Close the forward end of a cylindrical electronics housing that works 1,000 m down, and cool the motor inverter inside it. No cable passes this end.

- Tube: 274 mm outside, seal bore 244 mm H8 and 40 mm deep, with a lead-in. Six M5 threads lie in its end on a 260 mm circle.
- Outside pressure is 10.1 MPa. At the surface the inside may be 0.07 MPa above the outside.
- The inverter has a flat sole of 150 × 160 mm, held by two M5 screws at (55, 72) and (-55, -72) mm from the axis, seen from inside the housing. It loses 400 W, which must go to the sea.
- A 50 mm disc anode is fixed outside by one M6 screw.
- It must open for service with hand tools.
- 24 a year.

Pressure and heat both want a solid metal disc, so the cap is turned from 6061-T6 and hard anodised. The flange is 274 mm across and 25 mm thick. The spigot behind it is 30 mm long and left solid, 55 mm in all. Over the 122 mm bore radius that gives 1.24 × 10.1 × 122² / 55² = 62 MPa. With the flange alone it would be about 300 MPa, past yield.

The inverter bolts straight to the spigot's face. Through 55 mm of aluminium, 400 W costs about 400 × 0.055 / (167 × 0.024) = 5.5 K.

Two grooves, 239 mm across, take 3 mm O-rings in a 2.5 mm gap, a squeeze of 17%; the second ring backs up the first. The sea holds the cap shut. Its six M5 screws only resist the inner pressure at the surface, 3.3 kN in all. The threads for inverter and anode are blind, so nothing pierces the cap inside the seals.

To open with hand tools, the cap has two M6 threads right through the flange, opposite each other on the 260 mm circle and midway between screws, but not in line with the hole in the rim. Without them it would stay shut: its flange is flush with the tube, two O-rings grip the bore, and the only other holds are the anode's thread, 60 mm off the axis, and a blind 12.2 mm hole in the rim on the same side, where a pull would jam the spigot. Two M6 × 50 screws, threaded up to the head and turned in step, push against the tube's end and lift the cap about 22 mm. That frees both rings: the inner one sits 21 mm deep, and the lead-in lets it go. Common cap screws of this length will not do, as their 24 mm of thread is less than the flange's 25 mm.

The model, in CadQuery:

```python
"""Blind cap. z = 0 is the flange's face on the tube, and +z points out to the sea; the inverter's screws, given as seen from inside, are therefore mirrored here."""

import cadquery as cq

HOUSING_D = 274
HOUSING_BORE = 244
CAP_T = 25
CAP_SPIGOT = 30
CAP_PCD = 260
KEY_PIN = 12
KEY_PLAY = 0.2
UNIT = (150, 125, 160, 5)
CAP_GROOVES = (-10, -21)
THREAD = {5: (0.8, 5.5), 6: (1, 6.6)}  # pitch, clearance hole
EDGE = 0.5


def drill_shape(d, depth, tap=0, tap_depth=0):
    """A drill that points down from the origin, with its tip below the depth."""
    lead = 1 + d / 5
    mouth = [(tap / 2, lead), (tap / 2, -tap_depth), (d / 2, -tap_depth)] if tap else [(d / 2, lead)]
    points = [(0, lead), *mouth, (d / 2, -depth), (0, -depth - 0.3 * d)]
    return cq.Workplane("XZ").polyline(points).close().revolve(360, (0, 0, 0), (0, 1, 0))


def tapped(m, depth):
    pitch = THREAD[m][0]
    return drill_shape(m - pitch, depth + 2.5 * pitch, m, depth)


spigot = cq.Workplane("XY").circle((HOUSING_BORE - 0.1) / 2).extrude(-CAP_SPIGOT)
for z in CAP_GROOVES:
    spigot = spigot.cut(
        cq.Workplane("XY", origin=(0, 0, z - 2)).circle(HOUSING_BORE / 2 + 1).circle((HOUSING_BORE - 5) / 2).extrude(4)
    )
spigot = (
    spigot.edges("%CIRCLE")
    .filter(lambda e: e.radius() > HOUSING_BORE / 2 - 1 and e.Center().z < -1)
    .chamfer(EDGE)
)

flange = cq.Workplane("XY").circle(HOUSING_D / 2).extrude(CAP_T).edges("%CIRCLE").chamfer(EDGE)
cap = flange.union(spigot)

end_cap_screws = cq.Workplane("XY").polarArray(CAP_PCD / 2, 0, 360, 6).circle(THREAD[5][1] / 2).extrude(CAP_T)
# push the cap off the tube's end; midway between its screws, and clear of the hole in the rim
jack_screws = cq.Workplane("XY").polarArray(CAP_PCD / 2, 30, 360, 2).circle(6 / 2).extrude(CAP_T)
cap = cap.cut(end_cap_screws).cut(jack_screws)

cap_anode = tapped(6, 12).translate((0, -60, CAP_T))
cap = cap.cut(cap_anode)

# the inverter lies here in thermal paste, and the cap takes its 400 W of loss straight to the sea
unit_y = UNIT[2] / 2 - 8
for x, y in ((55, -unit_y), (-55, unit_y)):
    cap = cap.cut(tapped(5, 10).rotate((0, 0, 0), (1, 0, 0), 180).translate((x, y, -CAP_SPIGOT)))

# all caps have it, for the pin that keys the after one to its deck; here it stays empty
key_hole = (
    drill_shape(KEY_PIN + KEY_PLAY, KEY_PIN)
    .rotate((0, 0, 0), (1, 0, 0), 90)
    .translate((0, -HOUSING_D / 2, CAP_T / 2))
)

result = cap.cut(key_hole)
```
